Two brackets on a gantry carriage guide its lifting ram. This is the base of each, on the front of an upright steel carriage plate. Datum: middle of the base; x away from the ram, y up.

A 20 mm web stands on it with its ram-side face at x -60. Two 12 mm ribs at y ±75 run from it to x 55. The ram's guide blocks sit on the web, 250 mm apart in height and 93 mm out from the carriage plate. Each can push 6 kN along x, in opposite directions.

Screw heads of other parts begin at x 80, and the carriage plate ends at y -219. The bracket must come off and return to exactly the same place. We build 80 a year.

The base must resist tipping and always return to the same place. It is laser-cut S235, finished 20 mm thick and 120 x 410 mm, inside the room given. Facing, drilling and reaming wait until web and ribs are welded on, since the weld pulls the plate out of flat.

Six M12 screws stand in two rows, at x -13 and 32, with heights of 0 and ±185 mm that clear the ribs. Each guide block tips its half of the base with 6 kN x 93 mm = 558 N m. Over the 73 mm from the inner row to the outer edge that is 7.6 kN, shared by one or two screws.

Two 10 mm dowels at y ±135 fix the position. One has a round hole and the other a slot pointing at it, so a small error in their spacing can't jam the bracket.

The model, in CadQuery:

```python
"""Cheek foot."""

import cadquery as cq

PLATE = 20
CLEAR = {4: 4.5, 6: 6.6, 8: 9, 10: 11, 12: 13.5, 16: 18, 20: 22}
DOWEL_D = 10
DOWEL_SLOT = 18
DOWEL_SLIP = 0.03


def row(pitch, count):
    return [(k - (count - 1) / 2) * pitch for k in range(count)]


CHEEK_W = 120
CHEEK_L = 410
CHEEK_SCREWS = [(x, y) for x in (-13, 32) for y in row(185, 3)]
CHEEK_DOWELS = [(10, -135), (10, 135)]


def holes(body, points, d):
    """Through holes along z."""
    tool = cq.Workplane("XY").pushPoints(points).circle(d / 2).extrude(2 * PLATE, both=True)
    return body.cut(tool)


def slots(body, points, length, width, rotation=0):
    """Through slots along z."""
    tool = (
        cq.Workplane("XY")
        .pushPoints(points)
        .slot2D(length, width, rotation)
        .extrude(2 * PLATE, both=True)
    )
    return body.cut(tool)


def dowel_seats(body, points, rotation=0):
    """A round hole and a slot that points at it, so that the dowels' spacing doesn't count."""
    body = holes(body, points[:1], DOWEL_D + DOWEL_SLIP)
    return slots(body, points[1:], DOWEL_SLOT, DOWEL_D + DOWEL_SLIP, rotation)


plate = (
    cq.Workplane("XY")
    .box(CHEEK_W, CHEEK_L, PLATE, centered=(True, True, False))
    .edges("|Z")
    .fillet(3)
)
plate = holes(plate, CHEEK_SCREWS, CLEAR[12])
plate = dowel_seats(plate, CHEEK_DOWELS, 90)

result = plate
```
